A 2.2 kg servo drives a robot's elbow by a toothed belt, and must be mounted so that it can be pulled back against the belt with 220 N, which puts 110 N in each span, and then locked.

With the motor's axis as datum, the servo has a 60 mm square flange, a centring spigot 50 mm in diameter and 3 mm high, and four holes for M5 screws on a 70 mm circle at 45 degrees. Its pulley, 36 mm across at most, starts 5 mm in front of the flange. The arm has a flat face level with the flange and a 65 mm square opening that the motor passes through. Four M5 threads lie 17 mm to each side and 42 mm up and down the arm. The belt leaves 13 degrees off the arm's length, and needs about 1.5 mm of adjustment either way. The motor's torque is limited to about 2.4 N m. It runs dry, under a cover; 300 a year.

The mount is a flat plate 5 mm thick, so its front face is level with the pulley's foot. The two cannot rub, as the 36 mm pulley turns in front of the plate's 50.3 mm hole. S235 steel gives the M5 motor threads one full diameter of engagement, which aluminium would make weaker. A laser cuts it; the four holes are tapped and the plate is zinc plated.

At 66 × 100 mm it spans the 65 mm opening and rests on the arm above and below it. A 50.3 mm hole centres the servo's spigot, which stays 2 mm under the front face.

The four fixing holes are slots with 3 mm of travel along the arm. The belt is only 13 degrees off that line, so nearly all the travel goes into tension: 3 × cos 13° = 2.9 mm. The motor is slid in, the belt laid on, the motor pulled back to the set tension, and the screws tightened.

The model, in build123d:

```python
"""U motor plate."""

import math
from functools import cache
from typing import NamedTuple
from build123d import *

LEAD_IN = 0.5
PITCH = {3: 0.5, 4: 0.7, 5: 0.8, 6: 1, 10: 1.5}
CLEARANCE = {3: 3.4, 4: 4.5, 5: 5.5, 6: 6.6}


class Holes(NamedTuple):
    """Equal holes in a face whose z points out of the metal. kind: drilled, tapped or reamed; end: through, point or flat."""

    face: Plane
    spots: list
    d: float
    depth: float
    kind: str = "drilled"
    end: str = "through"


class Seat(NamedTuple):
    """A stepped bore in a face, as (diameter, depth from the face) from the mouth inward."""

    face: Plane
    steps: list


class Land(NamedTuple):
    """A machined flat: round with diameter size, or (length, width, corner radius), and free of metal for height above it."""

    face: Plane
    size: object
    height: float = 6


def polar(radius, angle):
    return radius * math.cos(math.radians(angle)), radius * math.sin(math.radians(angle))


def circle_of(diameter, count, start=0.0):
    return [polar(diameter / 2, start + 360 * k / count) for k in range(count)]


def corners_of(x, y):
    return [(x, y), (-x, y), (-x, -y), (x, -y)]


def level(z, way=1, x=0, y=0):
    """The plane at height z that looks up (1) or down (-1)."""
    return Plane((x, y, z), x_dir=(1, 0, 0), z_dir=(0, 0, way))


class Shaft(NamedTuple):
    """A keyed shaft end to DIN 6885, with the pulley and the end screw that go on it."""

    d: float
    length: float
    key: float
    key_depth: float
    hub_depth: float
    key_length: float
    screw: int
    screw_length: float
    washer: tuple
    pitch: float  # of the HTD belt
    belt_width: float
    side_play: float  # of the belt between the flanges
    hub: tuple  # diameter, length
    recess: float
    cap: float


SMALL = Shaft(8, 7, 2, 1.2, 1.1, 6, 3, 6, (10.5, 1), 3, 6, 0.5, (15, 3), 12, 29)
LARGE = Shaft(14, 12, 5, 3, 2.3, 10, 5, 10, (18, 1.5), 5, 9, 1, (26, 5), 20, 36)
WIDE = LARGE._replace(length=18, key_length=16, belt_width=15, cap=44)


class Servo(NamedTuple):
    name: str
    square: float  # or diameter
    circle: float
    screw: int
    flange: float
    pilot: tuple
    lengths: tuple  # stator, brake, encoder
    shoulder: float
    shaft: Shaft
    grams: tuple  # stator, rotor, brake, encoder
    rear: bool = False  # both connectors stand on the encoder's end


SERVO_150 = Servo("AC servo motor 200 V 150 W 0.48 N m 1.3 A 7000 rpm with 24 V brake and absolute encoder", 40, 46, 4, 5, (30, 2.5), (54, 22, 16), 6, SMALL, (390, 135, 190, 60))
SERVO_400 = Servo("AC servo motor 200 V 400 W 1.27 N m 2.5 A 7000 rpm with 24 V brake and absolute encoder", 60, 70, 5, 7, (50, 3), (54, 28, 18), 5, WIDE, (780, 330, 480, 110))
SERVO_600 = Servo("AC servo motor 200 V 600 W 1.91 N m 4.2 A 7000 rpm with 24 V brake and absolute encoder", 60, 70, 5, 7, (50, 3), (72, 28, 18), 5, LARGE, (1120, 490, 480, 110), True)
CENTRES = {"S": 55, "U": 185, "R": 53.8, "B": 122.9, "T": 173.2}  # for belts 275, 470, 198, 318 and 414 long
U_PLATE, U_PLATE_SLOTS = (66, 100, 5), corners_of(17, 42)
WRIST_PLATE = (68, 42, 5)
SLOT_TRAVEL = 3


def turn(profile, plane=Plane.XY, mode=Mode.ADD):
    """Revolves a profile of (radius, height) about the plane's z."""
    with BuildSketch(Plane(plane.origin, x_dir=plane.x_dir, z_dir=-plane.y_dir)) as sketch:
        Polygon(*profile, align=None)
    revolve(sketch.sketch, Axis(plane.origin, plane.z_dir), mode=mode)


def rod(d, z0, z1, plane=Plane.XY, spots=((0, 0),), mode=Mode.ADD):
    """Cylinders from z0 to z1 above the plane."""
    with BuildSketch(plane.offset(z0)) as sketch:
        with Locations(*spots):
            Circle(d / 2)
    extrude(sketch.sketch, z1 - z0, dir=plane.z_dir, mode=mode)


def slab(size, z0, z1, plane=Plane.XY, spots=((0, 0),), mode=Mode.ADD):
    """Rounded blocks (length, width, corner radius) from z0 to z1 above the plane."""
    with BuildSketch(plane.offset(z0)) as sketch:
        with Locations(*spots):
            RectangleRounded(*size)
    extrude(sketch.sketch, z1 - z0, dir=plane.z_dir, mode=mode)


def drilled_depth(holes):
    """How far the full drill goes in a blind hole: past the thread or the reamer."""
    if holes.kind == "tapped":
        return holes.depth + 2 * PITCH[holes.d]
    return holes.depth + (0.6 if holes.kind == "reamed" else 0)


def drill_size(holes):
    return round(holes.d - {"tapped": PITCH.get(holes.d, 0), "reamed": 0.2, "drilled": 0}[holes.kind], 2)


def hole_profile(holes):
    r, core, depth = holes.d / 2, drill_size(holes) / 2, drilled_depth(holes)
    if holes.end == "through":
        return [(0, -holes.depth), (r, -holes.depth), (r, 0), (0, 0)]
    tip = depth + (core * math.tan(math.radians(20)) if holes.end == "point" else 0)
    return [(0, -tip), (core, -depth)] + [(core, -holes.depth), (r, -holes.depth)] * (core < r) + [(r, 0), (0, 0)]


def seat_profile(seat):
    profile, top = [(0, 0)], 0
    for d, depth in seat.steps:
        profile += [(d / 2 + LEAD_IN, -top), (d / 2, -top - LEAD_IN), (d / 2, -depth)]
        top = depth
    return (profile + [(0, -top)])[::-1]


@cache
def cutter(profile):
    with BuildPart() as tool:
        turn(profile)
    return tool.part


def machine(*features):
    """Cuts lands, seats and holes into the part that is being built."""
    for feature in features:
        if isinstance(feature, Land):
            (slab if isinstance(feature.size, tuple) else rod)(feature.size, 0, feature.height, feature.face, mode=Mode.SUBTRACT)
        elif isinstance(feature, Seat):
            turn(seat_profile(feature), feature.face, Mode.SUBTRACT)
        else:
            tool = cutter(tuple(hole_profile(feature)))
            with Locations(*places(feature)):
                add(tool, mode=Mode.SUBTRACT)


def places(holes, lift=0.0):
    """Where a screw stands in each of the holes, lift above their face."""
    return [holes.face.location * Pos(*spot, lift) for spot in holes.spots]


S_PLATE_THICKNESS = 5


def motor_screws(servo, x=0):
    spots = [(x + u, v) for u, v in circle_of(servo.circle, 4, 45)]
    return spots[::2] if servo is SERVO_150 else spots


def plate_threads(servo, thickness, x=0):
    return Holes(level(thickness), motor_screws(servo, x), servo.screw, thickness, "tapped")


FLAT_HOLES = {
    "S motor plate": [plate_threads(SERVO_400, S_PLATE_THICKNESS, CENTRES["S"])],
    "U motor plate": [plate_threads(SERVO_600, U_PLATE[2])],
    "Wrist motor plate": [plate_threads(SERVO_150, WRIST_PLATE[2])],
}


def slots(spots, screw, rotation):
    with Locations(*spots):
        SlotCenterToCenter(SLOT_TRAVEL, CLEARANCE[screw], rotation, mode=Mode.SUBTRACT)


name = "U motor plate"
size = U_PLATE
servo = SERVO_600
spots = U_PLATE_SLOTS

with BuildPart() as plate:
    with BuildSketch():
        RectangleRounded(*size[:2], 6)
        Circle(servo.pilot[0] / 2 + 0.15, mode=Mode.SUBTRACT)
        slots(spots, servo.screw, 90)
    extrude(amount=size[2])
    machine(*FLAT_HOLES[name])

result = plate.part
```
